A remote control has to reach a receiver behind the front of a disc player. This part covers the receiver, hides it from view and lets its infrared light through.

Take x from the cabinet's middle, z from the shelf and depth from the panel's face, all in mm. The aluminium panel is 4 thick. Its opening runs from x 141.3 to 163.4 and z 18.8 to 28.2, with corners of 1.25 radius. Directly behind it, at depth 4, is the flat face of a plastic frame, with a smaller opening from x 143.5 to 161.2 and z 21 to 26. The receiver looks out through that. The part is fixed to the frame before the panel goes on.

Fingers wipe across it, and nothing else loads it. It must not stand proud of the panel. We need 20,000 a year.

The window has to look dark and still pass infrared, which a dark-tinted acrylic does. It is moulded with polished faces.

It measures 21.7 x 9 mm at the back, 0.2 mm smaller than the panel's opening all round. The frame's opening is smaller still, so a 2 mm land remains on every side for adhesive, outside the receiver's view.

The block is 3.5 mm thick. Sitting on the frame at depth 4, its face ends 0.5 mm behind the panel's, where a wiping hand doesn't catch it. A 0.5 mm chamfer breaks the front edge. The sides taper 1 degree towards the front, so the panel slips over it and the mould releases it. The corners have 1.2 mm radii to follow the panel's.

The gate belongs on the back, near one end of the frame's opening: its scar stays out of sight and beside the receiver.

The part in CadQuery (millimetres):

```python
"""Infrared window.

The origin is at the panel's face, on the window's middle: x 152.35, z 23.5 in the cabinet.
Here X points right, Y up and Z out towards the user, so depths are negative Z.
"""

import cadquery as cq

FACE = 4
KEY_W = 8
COLS = [141.5 + 13.7 * k for k in range(6)]
LOWER_Z = 19
EYE = (COLS[0], COLS[1] + KEY_W, LOWER_Z, 28)  # infrared window

rect = EYE

outline = cq.Sketch().rect(rect[1] - rect[0], rect[3] - rect[2]).vertices().fillet(1.2)

window = (
    cq.Workplane("XY", origin=(0, 0, -FACE))
    .placeSketch(outline)
    .extrude(FACE - 0.5, taper=1)
    .faces(">Z")
    .edges()
    .chamfer(0.5)
)

result = window
```
